Under each of the four motors of a 69 g toy quadcopter, this part closes the motor's cup and lands on the floor. The floor is z = 0, and everything is centred on the motor's axis.

The cup's mouth is at z = 3.5 mm, 10.2 mm across outside and 8.3 mm inside. A ring in its bore, centred near z = 4.6 and 1 mm high at its base, narrows it to 7.9 mm. The motor's lower end is at z = 6.4. Two 0.7 mm leads come out of that end, need room to turn, and leave sideways through a slit in the cup's wall, 2.3 mm wide at the mouth and 2.2 mm at the motor's lower end. The part is pushed in by hand without glue, must not drop off in flight, and comes out again for a new motor. It may meet the floor alone in a fall from 1 m. Production takes 400,000 a year.

A thermoplastic elastomer cushions the landing, grips without glue and can be pulled off its undercut in the mould. The outside is a bowl, 11 mm across at the shoulder and curving to a flat sole of 3.6 mm. The shoulder bears on the cup's mouth, so landing loads go into the cup.

The spigot is 8.6 mm across, 0.3 mm over the bore, and is squeezed as it goes in. A groove of 8.2 mm snaps over the ring and locks it. The spigot ends at z = 6.4, level with the motor's end, and so keeps the motor from sliding out. A taper on its tip helps it start.

Inside, a hollow of 6.4 mm leaves the leads room to bend, over a sole 1.2 mm thick. A notch 2.2 mm wide on one side lines up with the slit and lets them out.

CAD program (FreeCAD, mm):

```python
"""Foot. Origin on the floor; the notch for the leads points to +x."""

import math

import FreeCAD as App
import Part
from FreeCAD import Vector

CUP_RINGS = (4.6, 7.6)  # z of two rings in the bore: one locks the foot, one grips the can's lower end
RING_LAND = 0.5
CUP_LOW = 3.5
SLIT_W = 1.8  # at the top of the cup's slit, which widens to 2.3 at the mouth
MOTOR_L = 16
MOTOR_Z = 22.4  # its front face
FOOT_D = 11
FOOT_SOLE = 3.6  # its flat
FOOT_SPIGOT = 8.6  # soft in the cup's bore
FOOT_GROOVE = 8.2  # for the cup's ring
FOOT_ROOM = 6.4

spigot_top = MOTOR_Z - MOTOR_L

# The side is an arc tangent to the sole, with its centre straight above the sole's edge
run = (FOOT_D - FOOT_SOLE) / 2
side_r = (run**2 + CUP_LOW**2) / (2 * CUP_LOW)
half_angle = math.atan2(CUP_LOW, run)
side_start = Vector(FOOT_SOLE / 2, 0, 0)
side_mid = Vector(FOOT_SOLE / 2 + side_r * math.sin(half_angle), 0, side_r * (1 - math.cos(half_angle)))
side_end = Vector(FOOT_D / 2, 0, CUP_LOW)
side = Part.Arc(side_start, side_mid, side_end).toShape()

groove = [(d / 2, CUP_RINGS[0] + up * RING_LAND) for d, up in ((FOOT_SPIGOT, -1), (FOOT_GROOVE, -0.5), (FOOT_GROOVE, 0.5), (FOOT_SPIGOT, 1))]
points = [(FOOT_SPIGOT / 2, CUP_LOW), *groove, (FOOT_SPIGOT / 2 - 0.4, spigot_top),
          (FOOT_ROOM / 2, spigot_top), (FOOT_ROOM / 2 - 0.1, 2), (FOOT_ROOM / 2 - 0.9, 1.2), (0, 1.2), (0, 0)]
outline = Part.makePolygon([side_end] + [Vector(x, 0, z) for x, z in points] + [side_start])
profile = Part.Face(Part.Wire([side] + outline.Edges))
foot = profile.revolve(Vector(0, 0, 0), Vector(0, 0, 1), 360)

notch_w = SLIT_W + 0.4
notch = Part.makeBox(FOOT_D, notch_w, 3, Vector(0, -notch_w / 2, CUP_LOW))
foot = foot.cut(notch).removeSplitter()

result = foot
Part.show(result)
```
